- Holds the stator and rear bearing of a robot joint's motor, and ties the gear to the arm. Depths are from the gear ring's rear face.
- Gear ring: 60 mm outside, 47 mm spigot 1 mm long. Four M3 screws on a 54 mm circle clamp the stack from the front and end at 6; four more, at 45° between them, go on into the arm.
- Front bearing shield: 47 mm disc, depth 1 to 3.
- Arm: seat face at 6.5, 44 mm bore behind it.
- Stator: 38 mm, core from 7 to 19, windings 36.6 mm across to 22. Its leads leave sideways behind the core, and must pass the arm's bore.
- Rear bearing 10 x 19 x 5 from 22, then a 0.5 mm spring washer.
- Brake: 39 mm, on a face at 28.5, two M3 on a 33 mm circle.
- 17 N m peak and 55 N m tilting pass from gear to arm.
- 4,000 a year, two per robot.

The stator and both rotor bearings must share one axis, so I make a single cup in 6061-T6, turned from bar. The 47 mm shield bore, the 38.04 mm stator bore and the 19 mm bearing seat all open to the front and can be cut in one clamping. The aluminium also leads the motor's heat into the arm.

The 60 mm flange is 6.5 mm thick and sits between gear ring and arm, so torque and tilting pass through it and not through the cup. Four of its holes are tapped M3 and four are clear.

Behind the flange the body drops to 43.98 mm to slide into the arm, which leaves a 3 mm wall. A 0.5 mm shoulder stops the stator, bonded in with 0.04 mm of clearance. The rear wall is 6 mm: 5 for the bearing seat and 1 for the lip behind the washer.

The leads leave by a 3.5 mm side hole and lie in a 4 mm groove, so they are not sheared as the cup enters the arm.

The model, in CadQuery:

```python
"""Large motor housing. z runs backward from the joint's output face; the gear ring's rear face, from which the brief counts depths, is at z = 27.5."""

import cadquery as cq

d, bolts, screw = 60, 54, 3  # case, and its eight screws
spline_z, spline_w, spigot = 21, 6.5, 47  # circular spline
shield_t, lip, seat_z, motor_d = 2, 1, 34, 44  # motor housing
ball_d, ball_w, lip_d = 19, 5, 17  # rotor shaft
stator_d, stack, winding = 38, 12, 3  # motor
brake_circle, rear_holes = 33, 2
GAP = 0.5  # between what turns and what stands
SLIP = 0.02  # the clearance of a pilot, a dowel, or a bonded bearing ring
BOND = 0.04  # the clearance of other bonded seats
EDGE = 0.3  # lead-in chamfer
SPIGOT_L = 1
LEAD_HOLE, LEAD_GROOVE = 3.5, 4
CLEAR = {2: 2.2, 2.5: 2.7, 3: 3.2, 4: 4.3, 5: 5.3}

spline_end = spline_z + spline_w
shield_z = spline_end + SPIGOT_L
ball_z = shield_z + lip
step_z = shield_z + shield_t + 0.1
stack_z = ball_z + ball_w
stack_end = stack_z + stack
wall_z = stack_end + winding + GAP
motor_end = wall_z + ball_w + lip
lead_z = wall_z - LEAD_HOLE / 2 - 0.25


def turned(*corners):
    """The half section of a turned piece from its corners (diameter, z) or (diameter, z, chamfer)."""
    points = []
    for k, (d, z, *edge) in enumerate(corners):
        here = cq.Vector(d / 2, z)
        sides = [cq.Vector(c[0] / 2, c[1]) for c in (corners[k - 1], corners[(k + 1) % len(corners)])]
        points += [here + (side - here).normalized() * edge[0] for side in sides] if edge else [here]
    return cq.Workplane("XZ").polyline([(p.x, p.y) for p in points]).close()


body = motor_d - SLIP
housing = turned(
    (spigot, spline_end, EDGE), (d, spline_end, EDGE), (d, seat_z, EDGE), (body, seat_z), (body, motor_end, 0.5),
    (lip_d, motor_end), (lip_d, motor_end - lip), (ball_d, motor_end - lip), (ball_d, wall_z, EDGE), (stator_d - 1, wall_z),
    (stator_d - 1, stack_end), (stator_d + BOND, stack_end), (stator_d + BOND, step_z, EDGE), (spigot, step_z),
).revolve(360, (0, 0, 0), (0, 1, 0))

housing = housing.faces("<Z").workplane(origin=(0, 0, 0)).polarArray(bolts / 2, 0, 360, 4).hole(screw)
housing = housing.faces("<Z").workplane(origin=(0, 0, 0)).polarArray(bolts / 2, 45, 360, 4).hole(CLEAR[screw])
housing = housing.faces(">Z").workplane(origin=(0, 0, 0)).polarArray(brake_circle / 2, 0, 360, rear_holes).hole(screw)

# for the motor's leads
lead_hole = cq.Workplane("XZ", origin=(0, motor_d / 2, lead_z)).circle(LEAD_HOLE / 2).extrude(5, both=True)
# they lie in this groove while the housing passes the arm's bore
lead_groove = cq.Workplane("XY", origin=(0, motor_d / 2, lead_z)).circle(LEAD_GROOVE / 2).extrude(motor_end - lead_z + 1)

result = housing.cut(lead_hole).cut(lead_groove)
```
